Outdoor control cabinet on a post, IP54, 30 a year: we need its roof. Origin at the middle of the lower rear edge, x toward the door.

The sheet-steel shell is 400 mm wide and 266 deep, and its top edge is at 526.5. The roof is welded on before painting. The door covers the front: outer face at x = 271, 407 mm wide, top edge at 500, hinged on one side. It must swing open freely.

The post's tube stands 2 mm behind the cabinet's back, so nothing may reach past x = 0. Rain should be kept off the gap along the door's top edge. There is no load but the odd hand or tool.

The door's top gap is where water would get in, so the roof overhangs it. I fold a tray from 1.5 mm DC01, 418 mm wide and 285 deep, with 23 mm skirts down the front and both sides. The front skirt stands 12.5 mm clear of the door's face, and rain drips off in front of it.

The skirts end at height 505, 5 mm above the door's top edge, so the door swings out underneath. At the sides they clear the shell by 7.5 mm and the door by 4.

The rear has no skirt: with the post 2 mm away there is no room for one, and the sheet ends flush with the shell's back. The flat underside sits on the shell's top edge, where the weld closes the joint. The three skirts also stiffen the sheet against a leaning hand.

The model, in build123d:

```python
"""Cabinet roof."""

from build123d import *

X, Y, Z = Vector(1, 0, 0), Vector(0, 1, 0), Vector(0, 0, 1)
BOTH = (-1, 1)
SHEET = 1.5  # covers and cabinet
ROOF_Z, ROOF_W, ROOF_D, ROOF_SKIRT = 528, 418, 285, 23


def block(x, y, z, mode=Mode.ADD):
    with Locations((sum(x) / 2, sum(y) / 2, sum(z) / 2)):
        Box(abs(x[1] - x[0]), abs(y[1] - y[0]), abs(z[1] - z[0]), mode=mode)


def span(size):
    return -size / 2, size / 2


def flange(a, b, back, up, height, t=SHEET):
    """A right-angle bend (inside radius t) on the outer corner line a-b, and its flange, height high. The parent sheet runs toward back and ends 2 t short of the corner."""
    a, b, r = Vector(a), Vector(b), 2 * t
    plane = Plane(origin=a, x_dir=back, z_dir=back.cross(up))
    with BuildSketch(plane) as section:
        with BuildLine():
            RadiusArc((r, 0), (0, r), r)
            Polyline((0, r), (0, height), (t, height), (t, r))
            RadiusArc((t, r), (r, t), -t)
            Line((r, t), (r, 0))
        make_face()
    extrude(section.sketch, amount=(b - a).length, dir=(b - a).normalized())


CABINET_TOP = ROOF_Z - SHEET

r = 2 * SHEET
with BuildPart() as roof:
    block((0, ROOF_D - r), span(ROOF_W - 2 * r), (CABINET_TOP, ROOF_Z))
    for s in BOTH:
        flange(*[(x, s * ROOF_W / 2, ROOF_Z) for x in (0, ROOF_D - r)], -s * Y, -Z, ROOF_SKIRT)
    flange(*[(ROOF_D, s * (ROOF_W / 2 - r - 0.5), ROOF_Z) for s in BOTH], -X, -Z, ROOF_SKIRT)

result = roof.part
```
